- Closes the lower end of a wall-mounted steel enclosure and takes conduits from below.
- Datum: middle of the width, outer face of the box's back; mm.
- Fits inside the box: 322.4 between the sides, from 1.5 to 122.8 out from the datum.
- Conduit openings, closed until needed: two for 3 in (hole 91, locknut 108, which must lie flat), one for 2½ in (hole 76), one for ½ in (hole 22.2). No opening inside another.
- A latch ear 31 wide lies against the underside at mid-width, from 95 out to beyond the front edge.
- Rain that seeps in must run out at the front.
- 20,000 a year.

The wall is a shallow tray stamped from 1.52 mm galvanised steel, powder coated after welding. Its flanges turn up 16 mm on all four sides, as laps for spot welds inside the box and to stiffen the floor.

The two 3 in knockouts stand 102 either side of the middle and 60 from the back. A 108 locknut there ends 2 mm short of the side bend and about 1.5 short of the back one. The 2½ in knockout sits 10 mm further back, at 50; in line with the others its edge would run 3 mm over the latch ear. The ½ in one goes in the front corner left between them, 42 left of the middle and 98 from the back. At 52 left, about midway between its neighbours' centres, it is too close to the left 3 in one: the 108 locknut runs 2.3 mm over its disc, which stands 1.2 proud inside, and so can't lie flat. At 42 the disc clears that locknut by 5.9 mm, and the ½ in conduit's own locknut, about 29 across, still clears it by 2.5. All are sheared 1.2 deep, so they hold in handling and knock out with a hammer.

The front flange is cut away for 90 mm in the middle, bend included, so water runs straight off the floor.

CAD program (build123d, mm):

```python
"""Bottom wall. Lies flat, its underside on z = 0 and the front toward -y. The origin is at mid-width, 60 in front of the brief's datum. The gap in the front flange drains the box."""

from build123d import *

UP = (Align.CENTER, Align.CENTER, Align.MIN)
T, R = 1.52, 1.5  # sheet, inside bend radius
BEND = T + R
BOX_W, BOX_D = 325.4, 122.8
LAP = 16  # flanges for spot welds
MID = 60  # origin and 3 in knockouts from the outer face of the box's back
KNOCK_H = 1.2
CONDUIT = {0.5: 22.2, 1.5: 50, 2: 63, 2.5: 76, 3: 91}
BOTTOM_KNOCKS = [(-102, 0, CONDUIT[3]), (0, 10, CONDUIT[2.5]), (102, 0, CONDUIT[3]), (-42, -38, CONDUIT[0.5])]  # locknuts clear each other


def bent(corners, t=T, r=R):
    """Section of a strip that is bent at the corners of its middle line, to one inside radius or one for each."""
    with BuildSketch() as section:
        with BuildLine():
            FilletPolyline(*corners, radius=[each + t / 2 for each in r] if isinstance(r, list) else r + t / 2)
        trace(line_width=t)
    return section.sketch


def half_shear(d, h, t=T):
    Cylinder(d / 2, h, align=UP)
    with Locations((0, 0, -t)):
        Cylinder(d / 2, h, align=UP, mode=Mode.SUBTRACT)


side, back, front = BOX_W / 2 - 1.5 * T, MID - 1.5 * T, MID - BOX_D + T / 2
half = side + T / 2 - BEND
with BuildPart() as wall:
    with BuildSketch(Plane.YZ):
        add(bent([(front, LAP), (front, T / 2), (back, T / 2), (back, LAP)]))
    extrude(amount=half, both=True)
    with Locations((0, front - T / 2, 0)):
        Box(90, 2 * BEND, LAP, align=UP, mode=Mode.SUBTRACT)
    with BuildSketch(Plane.XZ.offset(-back - T / 2 + BEND)):
        add(bent([(-side, LAP), (-side, T / 2), (side, T / 2), (side, LAP)]))
    extrude(amount=back - front + T - 2 * BEND)
    for x, y, d in BOTTOM_KNOCKS:
        with Locations((x, y, T)):
            half_shear(d, KNOCK_H)

result = wall.part
```
